- Holds one half of an electrical connector in the root rib of a detachable drone wing. The same piece serves both sides of the joint.
- Datum: the middle of the rib's window, 58 × 13.6 mm with 2 mm corners. The rib is 3 mm thick.
- When the wing is on, the ribs' outer faces are 1.6 mm apart, and the connector flanges' mating faces must stand 6.3 mm apart.
- Connector: flange 53 × 12.5 × 0.8 mm, body behind it 41.3 × 10.7 × 7 mm, screw holes 47.04 mm apart. It must be replaceable from outside, with the wing closed.
- Behind the rib the skins leave about 20 mm of height, 29 mm aft of the datum.
- It takes the push and pull of the contacts whenever the wing is fitted or removed.
- Outdoor use, -10 to 60 °C.
- 600 a year.

The connector must sit at an exact depth and come out forwards. I bond a printed PA12 frame to the rib's inner face, and the connector screws onto it through the window.

With a 0.15 mm glue line, the seat lies 3.15 mm behind the rib's outer face. Two such depths and the 1.6 mm gap make 7.9 mm. Less two 0.8 mm flanges, this leaves the required 6.3 mm.

Two lugs, 2.5 mm deep, fit the ends of the window with 0.1 mm of play and locate the frame while the glue sets. Between them 54 mm is free for the 53 mm flange.

A rim of 66 × 19 mm, 1.5 mm thick, gives the bond area and still fits between the skins. The body behind it is 6 mm deep, so the tapping screws get a full grip in their 1.7 mm pilot holes. The opening of 42.5 × 11.8 mm clears the connector's body.

CAD program (FreeCAD, mm):

```python
"""Connector housing. Behind a root rib, located in its window by two lugs; the connector is screwed on from outside."""

import FreeCAD as App
import Part
from FreeCAD import Vector

PLUG_HOLES = 47.04
PLUG_FACE = (53, 12.5)
PLUG_CUTOUT = (42.5, 11.8)
PLUG_WINDOW, PLUG_HOUSING = (58, 13.6), 6
LEAD_IN = 0.4
PLUG_EARS = [(PLUG_HOLES / 2, 0), (-PLUG_HOLES / 2, 0)]


def oblong(width, length, height, radius=0, z=0):
    block = Part.makeBox(width, length, height, Vector(-width / 2, -length / 2, z))
    if radius:
        upright = [e for e in block.Edges if e.BoundBox.ZLength > height / 2]
        block = block.makeFillet(radius, upright)
    return block


width, high = PLUG_WINDOW
housing = oblong(width - 0.2, high - 0.2, 2.5, 2, z=-2.5)
housing = housing.makeChamfer(LEAD_IN, [e for e in housing.Edges if e.CenterOfMass.z < -2.4])
housing = housing.cut(oblong(PLUG_FACE[0] + 1, high, 2.5, z=-2.5))
housing = housing.multiFuse([
    oblong(width + 8, high + 5.4, 1.5, 3),
    oblong(width + 2, high + 3.2, PLUG_HOUSING, 3),
]).removeSplitter()
housing = housing.cut(oblong(*PLUG_CUTOUT, PLUG_HOUSING, 2))
for x, y in PLUG_EARS:
    housing = housing.cut(Part.makeCylinder(1.7 / 2, PLUG_HOUSING, Vector(x, y, 0)))

result = housing
Part.show(result)
```
